Paint is drawn out of a 10 litre can through a stiff pipe that the operator moves from can to can.

- The can is up to 300 mm deep below the underside of the rubber plug that closes its neck. The plug is 28 mm thick and grips a 10 mm pipe.
- At the foot a strainer 40 mm high is pushed on, and takes 12 mm of pipe.
- At the top a push-in elbow for 10 mm tube takes 12 mm of pipe. Its corner is 36 mm above its mouth.
- When it is not in a can, the pipe stands in a parking tube of 34 mm bore on the robot. The strainer's foot is then 240 mm above the ground, and the elbow's corner 679 mm.
- The operator needs about 50 mm of bare pipe above the plug to hold it by.
- Flow is 3 litres a minute of water-based paint, under light suction.
- It stays wet with paint all season and gets knocked about. 400 a year.

The fittings and the plug all want a 10 mm outside diameter, so the open choices are material, wall and length. Plastic tube would bend when the plug is pulled out of the can's neck by it, and plain steel would rust into the paint. I use 304 stainless tube with a 1 mm wall.

Its bore is 8 mm. At 3 litres a minute the paint moves at 50,000 mm³/s / 50 mm² = 1 m/s, slow enough for a short suction pipe.

The length is 387 mm. With the strainer on, that reaches up to 319 mm below the plug and leaves 56 mm bare above it as a grip. In a can 300 mm deep the pipe slides up 19 mm through the plug, and the strainer stands on the bottom. The ends are sawn square and deburred, because a burr would cut the elbow's O-ring. The elbow's teeth bite poorly in stainless steel, so its grip is to be tested.

The part in FreeCAD (millimetres):

```python
"""Lance. z = 0 is the pipe's lower end; PARK_FOOT and LANCE_TOP are heights above the ground when it is parked."""

import FreeCAD as App
import Part
from FreeCAD import Vector

PARK_FOOT = 240
HOSE_D = 10
LANCE_WALL = 1
LANCE_TOP = 679
SOCKET_DEPTH = 12
LANCE_LEG = 36
STRAINER_H = 40
LANCE_FOOT = PARK_FOOT + STRAINER_H - SOCKET_DEPTH
LANCE_L = LANCE_TOP - LANCE_LEG + SOCKET_DEPTH - LANCE_FOOT
bore = HOSE_D - 2 * LANCE_WALL
outside = HOSE_D
length = LANCE_L

pipe = Part.makeCylinder(outside / 2, length)
hole = Part.makeCylinder(bore / 2, length + 2, Vector(0, 0, -1))

result = pipe.cut(hole)
Part.show(result)
```
